A patient's bare foot rests for hours in the cradle of a slow leg exerciser. It needs a soft lining between foot and metal.

Positions are from the ankle's axis.
- The foot plate is 112 wide. Its sole face lies 85 below the ankle, and it runs 222 toward the toes and 62 back to a heel rest that curves up.
- The cradle's arms stand 127 to either side. Soft material may bend against them.
- A strap passes round the plate and closes over the instep.
- The foot weighs 2.6 kg, with most of it on the heel.
- It must suit left and right feet of many sizes, and the foot is laid in from above.
- It comes off without tools for cleaning between patients.
- 600 a year.

The load is small, 26 N, but it rests on the heel for hours, so the lining must spread it and hold the foot without pressing. I make an open boot of cloth-faced foam, pressed hot in one mould: sole, heel cup and two flaring sides in one piece, the same left and right.

The foam is 13 mm thick where it cushions and 5 mm along pressed seams and hems. The seams mark out the sole, the heel cup and a cushion on each side of the midfoot, and give lines where the sides can fold, one of them beside each ankle. Hot pressing forms seams and shape together, so nothing is sewn under the heel.

The sole starts on the plate's face and runs about 18 mm beyond its toe end, to cover the metal edge. The sides open far wider than the plate, so a foot goes in from above and the strap draws them round it. Hook tape holds the boot to the plate and lets it come off.

CAD program (build123d, mm):

```python
"""Foot pad."""

import math
from build123d import *

SIDES = (-1, 1)  # near and far
PAD_THIN = 5
PAD_THICK = 13
BOOT = [[(-85, 0, 240), (-85, 42, 242), (-83, 57, 244), (-77, 68, 245)],  # rows from toe to heel: along the shin, across, along the sole
        [(-85, 0, 196), (-85, 62, 198), (-68, 88, 210), (-50, 118, 218)],
        [(-85, 0, 135), (-85, 66, 137), (-50, 112, 153), (-14, 168, 171)],
        [(-85, 0, 72), (-85, 66, 74), (-32, 112, 97), (20, 182, 125)],
        [(-85, 0, 5), (-85, 62, 8), (-18, 96, 48), (45, 171, 92)],
        [(-82, 0, -59), (-80, 56, -55), (-8, 84, 3), (63, 150, 60)],
        [(-28, 0, -62), (-26, 54, -62), (22, 82, -19), (79, 126, 33)],
        [(32, 0, -60), (35, 50, -56), (58, 78, -27), (90, 110, 11)],
        [(100, 0, -42), (101, 45, -34), (100, 76, -21), (98, 96, -5)]]


def lofted(grid):
    return Shell.make_loft([Wire([Edge.make_spline(row, parameters=list(range(len(row))))]) for row in grid]).face()


def quilted(grid, seams, surface, reach=1):
    """A pad on a grid of points that is its back. It is thin along its seams and its hem, and swells between them."""
    rows, columns = len(grid), len(grid[0])
    spot = lambda i, j: grid[min(max(i, 0), rows - 1)][min(max(j, 0), columns - 1)]
    stitches = [tuple(p) for seam in seams for p in seam] + [tuple(p) for p in grid[0] + grid[-1]] + [tuple(row[j]) for row in grid for j in (0, -1)]
    face = []
    for i in range(rows):
        face.append([])
        for j in range(columns):
            here = tuple(grid[i][j])
            away = min(math.dist(here, stitch) for stitch in stitches)
            swell = 1 - 0.45 * math.exp(-((away / 5) ** 2)) - 0.55 * math.exp(-((away / 15) ** 2))
            along, across = (spot(i + reach, j) - spot(i - reach, j)).normalized(), (spot(i, j + reach) - spot(i, j - reach)).normalized()
            hem = along * ((i == 0) - (i == rows - 1)) + across * ((j == 0) - (j == columns - 1))
            face[-1].append(grid[i][j] + along.cross(across).normalized() * (PAD_THIN + (PAD_THICK - PAD_THIN) * swell) + hem * 0.8)
    back, front = Face.make_surface_from_array_of_points(grid, tol=0.05, min_deg=3, max_deg=3), surface(face)
    rims = [*front.edges(), *[edge.reversed() for edge in front.edges()]]
    hems = [Face.make_surface_from_curves(edge, min(rims, key=lambda rim: (rim @ 0 - edge @ 0).length + (rim @ 1 - edge @ 1).length)) for edge in back.edges()]
    with BuildPart() as pad:
        add(Solid(Shell([back, front, *hems])).fix())
    return pad.part


def smoothed(points, count):
    """Even steps along the curve that rounds off a polygon's corners."""
    for _ in range(3):
        points = [points[0], *[a + (b - a) * f for a, b in zip(points, points[1:]) for f in (0.25, 0.75)][1:-1], points[-1]]
    line = Edge.make_spline(points)
    return [line @ (k / count) for k in range(count + 1)]


def make_foot_pad():
    """A soft boot: sole, heel cup and two flaring sides."""
    rows = [smoothed([Vector(x, -y, z) for x, y, z in row[:0:-1]] + [Vector(*p) for p in row], 72) for row in BOOT]
    grid = [list(row) for row in zip(*[smoothed(list(column), 84) for column in zip(*rows)])]

    def seam(*places):
        """Points along a pressed seam through places: from toe (0) to heel (1), and from the middle (0) to the rim (1)."""
        line = Edge.make_spline([Vector(a, b) for a, b in places])
        for k in range(161):
            a, b, _ = line @ (k / 160)
            for s in SIDES:
                (i, f), (j, g) = divmod(min(a, 0.999) * 84, 1), divmod(36 + s * min(b, 0.999) * 36, 1)
                yield sum((grid[int(i) + p][int(j) + q] * ((f if p else 1 - f) * (g if q else 1 - g)) for p in (0, 1) for q in (0, 1)), Vector())

    seams = [seam((0, 0.7), (0.2, 0.36), (0.45, 0.26), (0.6, 0.18), (0.64, 0)),  # sole
             seam((0.56, 0.21), (0.7, 0.28), (0.8, 0.2), (0.83, 0)),  # heel cup
             seam((0.13, 1), (0.2, 0.66), (0.3, 0.5), (0.45, 0.46), (0.58, 0.58), (0.55, 0.78), (0.38, 0.8), (0.22, 0.64)),  # cushion beside the midfoot
             seam((0.74, 0.26), (0.76, 0.6), (0.78, 1)), seam((0.82, 0.14), (0.92, 0.26), (1, 0.32))]
    return quilted(grid, seams, lofted, reach=5)


result = make_foot_pad()
```
